A servo motor's power receptacle needs a sealed stand on the flat top of the aluminium housing, with room for its wiring. The datum is the receptacle's axis, with forward toward the shaft end. The receptacle has a 41.3 mm square flange, a 31.75 mm barrel and solder cups that reach 13 mm below the flange. Its four M3 screws, on a 31.8 mm square, run down into the housing. Four 2.1 mm leads need slack, so that the cups can be soldered with the receptacle lifted. Three of them rise through a slot centred 12 mm behind the axis, 26 mm across and 10 mm wide. The fourth ends in an 8.5 mm ring terminal, 23.5 mm ahead and 10 mm to one side. The housing ends 24.5 mm behind the axis. Flat 1 mm rubber seals lie above and below, to be squeezed by a fifth; coolant sprays it, and the receptacle's shell must be earthed through it. Yearly need: 20,000.

Height comes from the wiring. The sealing faces stand 22.3 mm apart, so with both seals the cups end about 11 mm above the housing, and the leads can turn under them. A nose reaching 31.5 mm forward covers the earth terminal and holds the slack.

It is die-cast in A380, which suits a hollow box at this volume and conducts the earth. The walls are 2.5 mm and the roof 3 mm, with draft inside and out.

Rubber alone would leave the squeeze to the screwdriver. Four stops at the foot and four round the screws on the roof therefore stand 0.8 mm beyond the sealing faces. Metal meets metal there: the 1 mm seals end at 0.8 mm, and the shell is earthed. Stops and sealing lands are milled, since both set the squeeze. Columns under the roof guide the four long screws, so the receptacle and the pedestal need only one set.

The part in CadQuery (millimetres):

```python
"""Pedestal."""

import math
import cadquery as cq

STOCK = 0.5  # left on the castings where they are machined
DRAFT = 1
CLEAR = {2.5: 2.7, 3: 3.4, 4: 4.5, 5: 5.5}  # clearance holes, by thread
GASKET_GAP = 0.8
PEDESTAL_W, PEDESTAL_H, PEDESTAL_NOSE, PEDESTAL_SWEEP, PEDESTAL_R, NOSE_BEVEL = 42.6, 22.3, 31.5, 5, 2, 1.5
PEDESTAL_WALL, PEDESTAL_ROOF, COLUMN_D = 2.5, 3, 6.8
STOP_X, STOP_Y, STOP_L, STOP_W = 11.5, 18.8, 4, 2.5  # outer corner and size of four stops that stand on the bare housing
ROOF_STOP_D = 5.6  # four more round the screws, on which the receptacle stands
POWER_SHELL = (41.3, 31.8, 34.9, 31.75, 2.8)  # size 22, 1 3/8-18 UNEF
BARREL_PLAY = 0.8


def lean(height, angle):
    return height * math.tan(math.radians(angle))


def polar(radius, angle):
    return radius * math.cos(math.radians(angle)), radius * math.sin(math.radians(angle))


def circle_of(diameter, count, start):
    return [polar(diameter / 2, start + 360 * k / count) for k in range(count)]


def square_of(pitch):
    return circle_of(pitch * math.sqrt(2), 4, 45)


POWER_SCREWS = square_of(POWER_SHELL[1])


def pedestal_form(inset, top, draft):
    """The pedestal's outside, or with an inset the room in it: three straight walls and a curved nose."""
    half, nose, slope = PEDESTAL_W / 2 - inset, PEDESTAL_NOSE - inset, lean(1, draft)
    sweep = (PEDESTAL_SWEEP - lean(PEDESTAL_H, DRAFT)) / PEDESTAL_H**2
    low, middle, high = [(nose - slope * z - sweep * z * abs(z), z) for z in (-STOCK, top / 2, top)]
    side = (
        cq.Workplane("XZ")
        .moveTo(*low)
        .threePointArc(middle, high)
        .lineTo(slope * top - half, top)
        .lineTo(-slope * STOCK - half, -STOCK)
        .close()
        .extrude(PEDESTAL_W, both=True)
    )
    front = (
        cq.Workplane("YZ")
        .polyline([(half + slope * STOCK, -STOCK), (half - slope * top, top), (slope * top - half, top), (-half - slope * STOCK, -STOCK)])
        .close()
        .extrude(PEDESTAL_W, both=True)
    )
    form = side.intersect(front)
    if inset:
        return form.edges().filter(lambda e: e.BoundingBox().zlen > 1).fillet(1)
    form = form.edges().filter(lambda e: e.BoundingBox().zlen > 1 and e.Center().x > 0).chamfer(NOSE_BEVEL)
    return form.edges().filter(lambda e: e.BoundingBox().zlen > 1 and e.Center().x < 0).fillet(PEDESTAL_R)


def pedestal_casting():
    roof = PEDESTAL_H - PEDESTAL_ROOF
    grown = lean(roof, 2.2)
    under_roof = cq.Workplane("XY", origin=(0, 0, roof))

    # columns for the four screws
    columns = under_roof.pushPoints(POWER_SCREWS).circle(COLUMN_D / 2 + grown).extrude(-roof - STOCK, taper=2.2)

    # ribs beside them, which end in the stops
    rib_sketch = (
        cq.Sketch()
        .rarray(2 * STOP_X - STOP_L + 2, 2 * STOP_Y - STOP_W + 0.5, 2, 2)
        .rect(STOP_L + 2 + 2 * grown, STOP_W + 0.5 + 2 * grown)
        .reset()
        .vertices()
        .fillet(1.4)
    )
    ribs = (
        cq.Workplane("XY", origin=(0, 0, roof))
        .placeSketch(rib_sketch)
        .extrude(-roof - GASKET_GAP - STOCK, taper=2.2)
    )

    # the receptacle's stops
    stops = (
        cq.Workplane("XY", origin=(0, 0, PEDESTAL_H + STOCK))
        .pushPoints(POWER_SCREWS)
        .circle(ROOF_STOP_D / 2 + STOCK)
        .extrude(GASKET_GAP, taper=5)
    )

    barrel = (
        cq.Workplane("XY", origin=(0, 0, roof))
        .circle((POWER_SHELL[3] + BARREL_PLAY) / 2 + 0.3)
        .extrude(PEDESTAL_ROOF + STOCK, taper=5)
    )

    return (
        pedestal_form(0, PEDESTAL_H + STOCK, DRAFT)
        .cut(pedestal_form(PEDESTAL_WALL, roof, 2.2))
        .union(columns)
        .union(ribs)
        .union(stops)
        .cut(barrel)
    )


# the room that machining leaves: between the gaskets' lands, and the stops beyond them
machined = cq.Workplane("XY").rect(4 * PEDESTAL_NOSE, 2 * PEDESTAL_W).extrude(PEDESTAL_H)
# the gasket's land
machined = machined.union(cq.Workplane("XY").rect(2 * STOP_X, 2 * STOP_Y).extrude(-GASKET_GAP))
# the upper gasket's land
machined = machined.union(
    cq.Workplane("XY", origin=(0, 0, PEDESTAL_H))
    .pushPoints(POWER_SCREWS)
    .circle(ROOF_STOP_D / 2)
    .extrude(GASKET_GAP)
)

pedestal = (
    pedestal_casting()
    .intersect(machined)
    .copyWorkplane(cq.Workplane("XY", origin=(0, 0, PEDESTAL_H + GASKET_GAP)))
    .pushPoints(POWER_SCREWS)
    .hole(CLEAR[3])
)

result = pedestal
```
